The carriage of a take-out robot drives itself along a beam with a pinion; please design the toothed bar that it runs on.

The pinion has 30 teeth, normal module 2, a left-hand helix of 19.528° and a 20° pressure angle. Its axis is upright and travels from x = 0 to 1,700 mm. Measure height from the bar's seat. The pinion's teeth span 1 to 23 mm, and the carriage passes at 22 mm. The seat is 16 mm deep, with a 4 mm high lip behind it. The lip's face is 51.83 mm from the pinion's axis. End stops with buffers leave room on the beam from x = −236 to 1,863.

Peak drive force is 1,400 N in either direction, at up to 2 m/s. The bar lies open in a moulding shop and gets oil from a hand pump, over three shifts. 300 a year.

The pinion's pitch radius is 31.83 mm, so the pitch line must lie 20 mm from the lip. With 2 mm of tooth above it the bar is 22 mm deep. A width of 20 mm stays 2 mm below the carriage and meshes over 19 mm of the pinion.

The length of 2,040 mm is exactly 306 tooth pitches. It leaves 231 and 109 mm beyond the ends of the pinion's travel.

Helical force pushes the bar up and down with 1,400 × tan 19.5° = 500 N. Seventeen M5 screws at 120 mm pitch hold it, 8 mm from the back. Their heads sink 6.5 mm, clear of the carriage, and the counterbores end 4.7 mm below the tooth roots. The lip takes the push away from the pinion.

The bar is bright C45, drilled and then milled with its teeth. C45 can be induction-hardened on the teeth alone, which suits an open, oiled drive.

The part in CadQuery (millimetres):

```python
"""Traverse rack. It is screwed down on z = 0, with its back on y = 0 and its teeth toward +y.

Its x = 0 is the end at the brief's x = 1,809, and x runs from there toward the end at the brief's x = -231.
"""

import math
import cadquery as cq

CLEARANCE = {3: 3.4, 4: 4.5, 5: 5.5, 6: 6.6, 8: 9.0, 12: 13.5}
COUNTERBORE = {4: 7.5, 5: 9.5, 6: 11.0, 8: 14.0}
MODULE = 2
HELIX = 19.528
PRESSURE = 20
TOOTH_PITCH = math.pi * MODULE / math.cos(math.radians(HELIX))
RACK_W = 20
RACK_PITCH_H = 20
TRAVERSE_RACK_L = 2040
RACK_HOLE_Y, RACK_HOLE_PITCH, RACK_SEAT = 8, 120, 13.5


def row(length, pitch, margin=10):
    """Places at that pitch, centred on zero."""
    count = int((length - 2 * margin) // pitch) + 1
    return [(k - (count - 1) / 2) * pitch for k in range(count)]


def tooth_gap(module, centre, pitch_line, helix=0.0):
    """One gap of a rack whose teeth point to +v, from tip to tip."""
    half = lambda h: (math.pi * module / 4 + h * math.tan(math.radians(PRESSURE))) / math.cos(math.radians(helix))
    return [(centre + side * half(h), pitch_line + h) for side, h in ((-1, module), (-1, -1.25 * module), (1, -1.25 * module), (1, module))]


def rack_holes(length):
    return [(length / 2 + x, RACK_HOLE_Y) for x in row(length, RACK_HOLE_PITCH)]


length = TRAVERSE_RACK_L

slant, spare = math.tan(math.radians(HELIX)), 2
gaps = [(k + 0.5) * TOOTH_PITCH + slant * RACK_W / 2 for k in range(-spare, round(length / TOOTH_PITCH) + spare)]
teeth = [point for centre in gaps for point in tooth_gap(MODULE, centre, RACK_PITCH_H, HELIX)]
outline = [(teeth[0][0], 0), (teeth[-1][0], 0), *teeth[::-1]]
profile = cq.Face.makeFromWires(cq.Wire.makePolygon([cq.Vector(x, y, 0) for x, y in outline], close=True))
toothed = cq.Solid.extrudeLinear(profile, cq.Vector(-slant * RACK_W, 0, RACK_W))

bar = (
    cq.Workplane("XY")
    .box(length, RACK_PITCH_H + 2 * MODULE, RACK_W, centered=False)
    .intersect(cq.Workplane(obj=toothed))
    .copyWorkplane(cq.Workplane("XY", origin=(0, 0, RACK_W)))
    .pushPoints(rack_holes(length))
    .cboreHole(CLEARANCE[5], COUNTERBORE[5], RACK_W - RACK_SEAT)
)

result = bar
```
